Packs of up to 1 kg and loose goods leave a conveyor along a level discharge. Design the guard for its left edge, looking the way the belt runs. Measure s from the upper knee's corner, heights from the rail's top and widths from the centreline, in mm.

- Rail: top flange 266 to 300 out, ending at s 1,085, with M8 threads 280 out at s 170, 450, 730 and 1,010.
- Belt: edge 250 out, face 3 below the rail's top. It can wander 3 sideways. Its cleats reach 205 out and 27 high.
- Knee skirt: ends at s 140, its inner face 245 out. The guard carries that face on.
- Cable gland: stands on the rail at s 900, 280 out, hexagon 19. Its cable stays connected when the guard comes off.

Three packs may lean on the guard, 30 N in all. The hall is dry, 5 to 40 °C. We need 60 a year.

One angle does both jobs: a foot on the rail and a wall over the belt's edge. It is laser cut from 2 mm S235, folded once and powder coated, which needs no tooling for 60 a year.

The foot is 55 wide, which puts the wall's face 245 from the centreline, in line with the skirt. That overlaps the belt's edge by 5 mm, so 2 mm remain when the belt wanders by 3. The foot's underside lies level with the rail's top and clears the belt by 3 mm. The wall is 65 high and ends 38 mm above the cleats.

The guard runs from s 142 to 1,085: a 2 mm gap to the skirt, and flush with the rail's end. Four 9 mm holes take the M8 bolts.

At the gland the foot has a slot 24 wide, open to the outer edge. The hexagon measures 22 over its corners, so the guard slides off past gland and cable without any wire being undone.

The part in OpenSCAD (millimetres):

```openscad
// Near head guard, on the belt's left. x runs inward from the rail's outer edge, 300 from the centreline; y is s, and z = 0 is the rail's top.

$fn = 96;

HEAD_L = 990;
HALF_W = 300;  // to the outside of the webs
GUARD_R = 3;
FLANGE_BOLT_X = 280;
HEAD_SPAN = [60, HEAD_L + 95];
CORNER_R = 5;  // of the blank
GUARD_H = 65;
GUARD_FOOT = 55;
GUARD_T = 2;
HEAD_GUARD = [142, HEAD_SPAN[1]];
HEAD_GUARD_BOLTS = [for (k = [0 : 3]) 170 + 280 * k];
HEAD_GLAND_S = 900;
GLAND_NOTCH = 24;
CLEAR_8 = 9;  // clearance hole for M8

bolt_x = HALF_W - FLANGE_BOLT_X;
eps = 0.01;

function arc(c, r, from, to, steps = 24) =
    [for (i = [0 : steps])
        let (a = from + (to - from) * i / steps)
        c + r * [cos(a), sin(a)]];

// Section of the folded sheet: foot along x, wall along y
module folded() {
    outer_r = GUARD_R + GUARD_T;
    bend = [GUARD_FOOT - outer_r, outer_r];
    polygon(concat(
        [[0, 0]],
        arc(bend, outer_r, -90, 0),
        [[GUARD_FOOT, GUARD_H], [GUARD_FOOT - GUARD_T, GUARD_H]],
        arc(bend, GUARD_R, 0, -90),
        [[0, GUARD_T]]
    ));
}

// Waste outside a rounded corner at the origin, through the sheet's thickness
module corner_cut() {
    translate([0, 0, -eps])
        linear_extrude(GUARD_T + 2 * eps)
            difference() {
                translate([-eps, -eps])
                    square(CORNER_R + eps);
                translate([CORNER_R, CORNER_R])
                    circle(CORNER_R);
            }
}

// The corners of the folded sheet's blank
module sheet_corners() {
    for (k = [0, 1])
        translate([0, HEAD_GUARD[k], 0])
            mirror([0, k, 0]) {
                corner_cut();
                translate([GUARD_FOOT - GUARD_T, 0, GUARD_H])
                    rotate([90, 0, 90])
                        mirror([0, 1, 0])
                            corner_cut();
            }
}

difference() {
    translate([0, HEAD_GUARD[1], 0])
        rotate([90, 0, 0])
            linear_extrude(HEAD_GUARD[1] - HEAD_GUARD[0])
                folded();

    sheet_corners();

    for (s = HEAD_GUARD_BOLTS)
        translate([bolt_x, s, -eps])
            cylinder(d = CLEAR_8, h = GUARD_T + 2 * eps);

    // open, so that the guard comes off past the cable
    hull()
        for (x = [0, bolt_x])
            translate([x, HEAD_GLAND_S, -eps])
                cylinder(d = GLAND_NOTCH, h = GUARD_T + 2 * eps);
}
```
